This foot carries a robot arm that turns about a vertical axis, and houses its connectors. Datum: floor level on that axis, x forward, mm.
- Floor: twelve M24 bolts on R400, at 37.5°, 52.5° and 62.5° to x in each quadrant; Ø40 × 20 guide sleeves at two opposite 37.5° bolts.
- Reducer: Ø340 carrier on z 190, M16 screws from below, three groups of five on Ø270, 18° apart.
- Cable sleeve Ø112 on the axis; M16 × 1.5 drain at R78, 145°.
- Stop lever at y 292–332 on a Ø25 pin, x 0, z 52; pads 48 × 40 at x ±96, z 16.
- Connector plate 540 × 144 at x −750, z 92. Lid 204 × 640 at x −564, z 182. Bottom plate 288 × 718 at x −569, z 14. Cable transit 152 × 58 at x −424 to −394, z 62.
- 28 kN m overturning, 12 kN m twist; in an overrun some 145 kN along x on the stop lever's upper end, which makes 145 × 0.312 = 45 kN m twist; IP54; 800 a year.

The foot needs a stiff ring under the reducer and a closed box behind it, in one piece. Ductile iron, sand cast on one core, gives both, and 800 a year pays for the pattern.

A cone spreads the load from the neck to the floor. The neck plate is 42 mm thick, from z 148 to 190, with a 5 mm recess that centres the carrier. Overturning along x pulls each of the outermost bolts with only about 28 × 0.317 / 0.776 = 11 kN, and along a diagonal no bolt gets more than 13. An overrun's twist puts 45 / (12 × 0.4) = 9.4 kN across each bolt. At a friction of 0.15 that takes 63 kN of preload, and an M24 of class 8.8 gives some 200. The bolts pass through solid iron, 88 mm high, and four diagonal ribs join these columns to the cone. Only four pads touch the floor, so only they are milled at floor level.

The iron round the lever's pocket stays solid, because an overrun lands there. A gap under the lever's heel drains the pocket. The box's side walls are 27 to 30 mm thick, and the openings under its lid, connector plate and bottom plate have rebates 3.5 mm deep for gaskets, inside the screws. The fourth opening is a plain window, which the cable transit seals. Milled faces carry 3 mm of stock, the bolt seats 4.

CAD program (CadQuery, mm):

```python
"""Base."""

import math
import cadquery as cq

STOCK = 3  # machining stock on castings
LEAD_IN, JIG_POINT = 1, 118  # a fitted bore's chamfer; the point angle of the jigs' drills
GRIP = 0.03
PLUG_THREAD, PLUG_PITCH = 16, 1.5  # DIN 908
REBATE = 3.5
DOWEL = 8
PITCH = {3: 0.5, 4: 0.7, 5: 0.8, 6: 1, 8: 1.25, 10: 1.5, 12: 1.75, 16: 2, 20: 2.5, 24: 3}
CLEAR = {3: 3.4, 4: 4.5, 5: 5.5, 6: 6.6, 8: 9, 10: 11, 12: 13.5, 16: 17.5}
ORIGIN = (0, 0)


def point(axis, level, at=ORIGIN):
    return {"X": (level, *at), "Y": (at[0], level, at[1]), "Z": (*at, level)}[axis[-1]]


def sign(way):
    return -1 if way[0] == "-" else 1


def polar(radius, angle, about=ORIGIN):
    return about[0] + radius * math.cos(math.radians(angle)), about[1] + radius * math.sin(math.radians(angle))


def groups(d, count, step, about=ORIGIN, start=0):
    """Three groups of holes, between the three cranks of a cycloidal reducer."""
    return [polar(d / 2, start + 120 * g + step * (k - (count - 1) / 2), about) for g in range(3) for k in range(count)]


def corners(length, width, about=ORIGIN):
    return [(about[0] + u * length / 2, about[1] + v * width / 2) for u, v in ((1, 1), (-1, 1), (-1, -1), (1, -1))]


def oblong(u0, u1, v0, v1, radius=0):
    return [(u0, v0, radius), (u1, v0, radius), (u1, v1, radius), (u0, v1, radius)]


def span(centre, size, more=0):
    return centre[0] - size[0] / 2 - more, centre[0] + size[0] / 2 + more, centre[1] - size[1] / 2 - more, centre[1] + size[1] / 2 + more


def patch(centre, size, radius):
    """The four corner circles of a rounded rectangle."""
    return [(*at, radius) for at in corners(size[0] - 2 * radius, size[1] - 2 * radius, centre)]


def both_sides(half):
    return [*half, *((u, -v, *r) for u, v, *r in reversed(half) if v)]


def rounded(points):
    """The path round corners (u, v, radius): for each corner, where its arc starts, peaks and ends."""
    path = []
    for before, here, after in zip(points[-1:] + points[:-1], points, points[1:] + points[:1]):
        at, radius = cq.Vector(*here[:2]), here[2] if len(here) > 2 else 0
        back, on = (cq.Vector(*before[:2]) - at).normalized(), (cq.Vector(*after[:2]) - at).normalized()
        half = math.acos(max(-1, min(1, back.dot(on)))) / 2
        run = radius / math.tan(half) if radius else 0
        peak = at + (back + on).normalized() * (radius / math.sin(half) - radius) if radius else at
        path.append(tuple(p.toTuple()[:2] for p in (at + back * run, peak, at + on * run)))
    return path


def belt(circles):
    """The path of a belt anticlockwise round circles (u, v, radius)."""
    normals = [math.degrees(math.atan2(b[1] - a[1], b[0] - a[0]) - math.acos((a[2] - b[2]) / math.dist(a[:2], b[:2]))) for a, b in zip(circles, circles[1:] + circles[:1])]
    path = []
    for (u, v, radius), come, go in zip(circles, normals[-1:] + normals[:-1], normals):
        sweep = (go - come) % 360
        path.append(tuple(polar(radius, come + sweep * f, (u, v)) for f in (0, 0.5, 1)))
    return path


def grown(circles, by):
    return [(u, v, radius + by) for u, v, radius in circles]


def sketch(path, plane, origin):
    drawn = cq.Workplane(plane, origin=origin).moveTo(*path[0][0])
    for (start, peak, end), following in zip(path, path[1:] + path[:1]):
        if math.dist(start, end) > 1e-6:
            drawn = drawn.threePointArc(peak, end)
        if math.dist(end, following[0]) > 1e-6:
            drawn = drawn.lineTo(*following[0])
    return drawn.close()


def slab(axis, path, start, end, edge=0, taper=0):
    """An outline extruded along an axis, with draft, and with its top edge rounded."""
    plane = {"X": "YZ", "Z": "XY"}[axis[-1]]
    body = sketch(path, plane, point(axis, start)).extrude(end - start, taper=taper)
    return body.faces(">Z").edges().fillet(edge) if edge else body


def block(x0, x1, y0, y1, z0, z1):
    return cq.Workplane(origin=(x0, y0, z0)).box(x1 - x0, y1 - y0, z1 - z0, centered=False)


def turned(profile, axis="Z", at=ORIGIN):
    """A profile of (diameter, level, corner radius) revolved about an axis."""
    plane = {"X": "YX", "Y": "XY", "Z": "XZ"}[axis[-1]]
    path = rounded([(d / 2, *rest) for d, *rest in profile])
    return sketch(path, plane, point(axis, 0, at)).revolve(360, (0, 0, 0), (0, 1, 0))


def together(shapes):
    return cq.Workplane().newObject([shape.val() for shape in shapes])


def face(way, floor, top, circles):
    """A milled face: what lies within a belt round the circles."""
    return slab(way, belt(circles), floor, top)


def seat(way, floor, top, d, at=ORIGIN, fit=False):
    """A milled bore; a fitted one has a chamfer."""
    mouth = [(d, top - sign(way) * LEAD_IN), (d + 2 * LEAD_IN, top)] if fit else [(d, top)]
    return turned([(0, floor), (d, floor), *mouth, (0, top)], way, at)


def drill_point(d, angle=140):
    return d * round(0.5 / math.tan(math.radians(angle / 2)), 2) if d <= 25 else 0  # larger drills are flat


def holes(way, level, places, d, depth, kind, pitch=0, angle=140):
    """Holes of a kind: drill, tap or ream; the angle is that of the drill's point."""
    out = sign(way)
    mouth, floor = level + out * 0.5, level - out * depth
    profile = [(0, mouth), (d, mouth), (d, floor)]
    if kind == "tap" or kind == "ream" and angle != JIG_POINT:  # in a jig the reamer goes as deep as the drill
        d, under = (d - pitch, 2 * pitch) if kind == "tap" else (d - 0.2, 2)
        profile += [(d, floor), (d, floor - out * under)]
        floor -= out * under
    profile.append((0, floor - out * drill_point(d, angle)))
    return [turned(profile, way, at) for at in places]


def tapped(way, level, places, size, depth):
    return holes(way, level, places, size, depth, "tap", PITCH[size])


def plugged(way, level, places, depth):
    return holes(way, level, places, PLUG_THREAD, depth, "tap", PLUG_PITCH)


def bolted(way, level, places, size, depth):
    """Clearance holes."""
    return holes(way, level, places, CLEAR[size], depth, "drill")


def zero_hole(way, level, at, depth=12):
    """One of the two holes of a joint that a gauge pin, or a bridge with two pins, enters only at the joint's zero"""
    return holes(way, level, [at], DOWEL, depth, "ream", angle=JIG_POINT)


CARRIER, CARRIER_PLACES = 340, groups(270, 5, 18)
RECESS = 5  # depth of the pilot that takes a carrier
SEAL_1 = (110, 130, 12)
BASE_PLAN = both_sides([(414, 0, 600), (368, 254, 170), (204, 396, 120), (-660, 396, 70), (-744, 318, 50)])
BOX_PLAN = both_sides([(-400, 392, 30), (-658, 392, 70), (-740, 316, 50)])
SOLE, FOOT, FOOT_SEAT, BOX_TOP, NECK_TOP, DECK = 2, 92, 88, 182, 190, 148
FLOOR_RADIUS, FLOOR_ANGLES, FLOOR_HOLE = 400, (37.5, 52.5, 62.5), 30  # for M24 bolts
FLOOR_HOLES = [(u * x, v * y) for u, v in corners(2, 2) for x, y in (polar(FLOOR_RADIUS, a) for a in FLOOR_ANGLES)]
HATCH, HATCH_SIZE = (-564, 0), (204, 640)
HATCH_SCREWS = corners(184, 616, HATCH) + [(HATCH[0] + u * 92, 0) for u in (1, -1)]
PANEL_X, PANEL, PANEL_SIZE = -750, (0, 92), (540, 144)
PANEL_SCREWS = corners(518, 124, PANEL) + [(0, PANEL[1] + v * 62) for v in (1, -1)]
TRAY = (-569, 0)
TRAY_SIZE = (288, 718)
TRAY_CORNER = 81
TRAY_Z = 14
TRAY_SCREWS = corners(130, 698, TRAY) + corners(268, 540, TRAY) + corners(268, 190, TRAY)
# a gasket (at, size, corner, wide) lies in a rebate round an opening, inside the screws
HATCH_GASKET, PANEL_GASKET, TRAY_GASKET = (HATCH, (170, 602), 25, 10), (PANEL, (506, 112), 20, 10), (TRAY, (252, 682), 63, 12)
TRANSIT_X = (-424, -394)
TRANSIT_AT = (0, 62)
TRANSIT_SIZE = (152, 58)
GUIDE_SLEEVE, GUIDE_HOLES = (40, 20), FLOOR_HOLES[::6]  # two fitted bores for the foundation's guide sleeves
DRAIN_1 = polar(78, 145)
LEVER_Y = 292
LEVER_THICK = 40
LEVER_PIVOT = (0, 52)
LEVER_PIN = 25
LEVER_FLOOR = 16
SLEEVE_D = SEAL_1[0]


def gasket_plan(gasket, more=0):
    at, size, corner, _ = gasket
    return grown(patch(at, size, corner), more)


def opening(gasket):
    return belt(gasket_plan(gasket, -gasket[3]))


def floor_pads(radius):
    ends = [polar(FLOOR_RADIUS + 3, FLOOR_ANGLES[k]) for k in (0, -1)]
    return [[(u * x, v * y, radius) for x, y in ends] for u, v in corners(2, 2)]


def base_outside():
    cone = turned([(0, 60), (716, 60), (706, FOOT - 2), (470, 122, 30), (450, NECK_TOP + RECESS, 5), (0, NECK_TOP + RECESS)])
    tunnel = slab("Z", rounded(oblong(-450, -150, -128, 128, 50)), 56, 140, edge=25, taper=12)
    x0, x1, y0, y1 = span(HATCH, HATCH_SIZE, 10)
    box = (
        slab("Z", rounded(BOX_PLAN), 4, BOX_TOP - 2, edge=18, taper=1.2)
        .union(slab("Z", rounded(oblong(*span(HATCH, HATCH_SIZE, 6), 14)), BOX_TOP - 8, BOX_TOP + STOCK, taper=2))
        .edges(cq.selectors.BoxSelector((x0, y0, BOX_TOP - 3), (x1, y1, BOX_TOP - 1), boundingbox=True))
        .fillet(1.5)
    )
    return (
        slab("Z", rounded(BASE_PLAN), SOLE, FOOT, edge=16, taper=2)
        .union(together([box, cone, tunnel]))
        .union(slab("Z", rounded(oblong(-520, -366, -380, 380, 50)), 80, 168, taper=22))  # the box's sloping front
        .union(slab("Z", rounded(oblong(200, 290, -45, 45, 14)), 80, 128, edge=6, taper=4))  # calibration lug
        .union(slab("Z", rounded(oblong(270, 345, -55, 55, 14)), 80, 108, edge=5, taper=4))  # the step in front of it
        .union(slab("Z", rounded(oblong(-34, 34, 200, LEVER_Y - 10, 12)), 80, 160, edge=4, taper=5))  # rib behind the stop lever
        .union(slab("X", rounded(oblong(*span(PANEL, PANEL_SIZE, 4), 8)), -725, PANEL_X))  # pad for the connector plate
        .union(together(slab("Z", belt(pad), 6, -STOCK, taper=3) for pad in floor_pads(30)))  # soles
        .cut(slab("Z", opening(HATCH_GASKET), BOX_TOP + 5, BOX_TOP - 20, taper=2))
        .cut(together(slab("Z", rounded(oblong(*sorted((u * 24, u * 128)), LEVER_Y - 8, LEVER_Y + LEVER_THICK + 8, 12)), 130, LEVER_FLOOR, taper=1.5) for u in (1, -1)))  # the stop lever's pocket
        .cut(turned([(0, NECK_TOP + STOCK), (333, NECK_TOP + STOCK), (334, 205), (0, 205)]))
    )


def heel_room():  # for the stop lever's heel; it drains the pocket
    return slab("Z", rounded(oblong(-40, 40, LEVER_Y - 4, LEVER_Y + LEVER_THICK + 4, 4)), 0, LEVER_FLOOR + 6, taper=2)


def base_rooms():
    return (
        slab("Z", rounded(both_sides([(386, 0, 570), (342, 238, 140), (192, 368, 90), (-396, 368, 20)])), 0, 58, edge=10, taper=2)
        .union(turned([(0, 20), (670, 20), (670, 54, 15), (400, 100, 15), (390, DECK - STOCK, 10), (104, DECK - STOCK), (104, NECK_TOP + STOCK), (0, NECK_TOP + STOCK)]))
        .cut(together(slab("Z", belt(pad), -5, 70) for pad in floor_pads(31)))
        .cut(slab("Z", rounded(oblong(-146, 146, LEVER_Y - 24, 400, 16)), -5, 90))
        .cut(together(slab("Z", belt([(u * x, v * y, 10) for x, y in (polar(r, 50) for r in (215, 390))]), -5, 110) for u, v in corners(2, 2)))  # ribs
        .union(slab("Z", rounded(oblong(-720, -418, -366, 366, 88)), 0, BOX_TOP - 20, edge=12, taper=2))
        .union(slab("Z", rounded(oblong(-480, -120, -90, 90, 35)), 0, 116, edge=20, taper=4))
        .union(slab("Z", rounded(oblong(-480, -420, -364, 364, 20)), 0, 140, edge=12, taper=2))
        .union(slab("X", opening(PANEL_GASKET), -700, PANEL_X - 5))
        .union(slab("X", belt(gasket_plan(PANEL_GASKET)), PANEL_X + REBATE, PANEL_X - 5))
        .union(cq.Workplane(origin=(0, 0, -STOCK - 2)).pushPoints(FLOOR_HOLES).circle(FLOOR_HOLE / 2).extrude(FOOT + STOCK + 2))
        .union(heel_room())
        .cut(block(-725, -412, -372, 372, TRAY_Z - STOCK, 32).cut(slab("Z", opening(TRAY_GASKET), 0, 40)))  # the ledge that the bottom plate seals on
        .cut(block(*TRANSIT_X, -100, 100, TRAY_Z - STOCK, 150).cut(slab("X", belt(patch(TRANSIT_AT, TRANSIT_SIZE, 14)), -430, -390)))
    )


BASE_CUTS = [
    *(face("-Z", 0, -STOCK - 1, pad) for pad in floor_pads(34)),  # soles
    face("-Z", TRAY_Z, TRAY_Z - STOCK - 1, grown(patch(TRAY, TRAY_SIZE, TRAY_CORNER), 2)),  # ledge
    face("-Z", TRAY_Z, TRAY_Z - STOCK - 1, patch((sum(TRANSIT_X) / 2, 0), (64, 174), 12)),  # sill
    face("-Z", TRAY_Z + REBATE, TRAY_Z - 0.5, gasket_plan(TRAY_GASKET)),  # bottom rebate
    *(seat("-Z", GUIDE_SLEEVE[1], 0, GUIDE_SLEEVE[0], at, True) for at in GUIDE_HOLES),  # guide sleeves
    seat("-Z", DECK, DECK - STOCK - 1, 310),  # deck
    *(face("Z", FOOT_SEAT, FOOT + 2, pad) for pad in floor_pads(36)),  # bolt pads
    face("Z", BOX_TOP, BOX_TOP + STOCK + 1, patch(HATCH, (HATCH_SIZE[0] + 50, HATCH_SIZE[1] + 50), 60)),  # hatch face
    face("Z", BOX_TOP - REBATE, BOX_TOP + 0.5, gasket_plan(HATCH_GASKET)),  # hatch rebate
    face("Z", 18, 108, patch((0, LEVER_Y + LEVER_THICK / 2), (90, LEVER_THICK + 2), 10)),  # lever slot
    seat("Z", NECK_TOP, NECK_TOP + RECESS, CARRIER, fit=True),  # carrier pilot
    seat("-Z", NECK_TOP + 1, DECK, SLEEVE_D + 2, fit=True),  # sleeve bore
    *bolted("Z", NECK_TOP, CARRIER_PLACES, 16, 44),  # carrier screws
    *plugged("-Z", DECK, [DRAIN_1], NECK_TOP - DECK + 4),  # oil drain
    *tapped("Z", FOOT, both_sides([(350, 100), (-345, 340)]), 10, 38),  # fixture holes
    *tapped("Z", BOX_TOP, HATCH_SCREWS, 6, 15),  # hatch screws
    *tapped("-Z", TRAY_Z, TRAY_SCREWS, 6, 12),  # tray screws
    *zero_hole("X", 228, (0, 176)),
    *tapped("-X", PANEL_X, PANEL_SCREWS, 6, 16),  # plate screws
    *holes("Y", 396, [LEVER_PIVOT], LEVER_PIN - GRIP, 128, "ream"),  # lever pin
    *tapped("-Y", -396, [LEVER_PIVOT], 16, 30),  # accessory hole
]

blank = base_outside().cut(base_rooms())
result = blank.cut(together(BASE_CUTS))
```
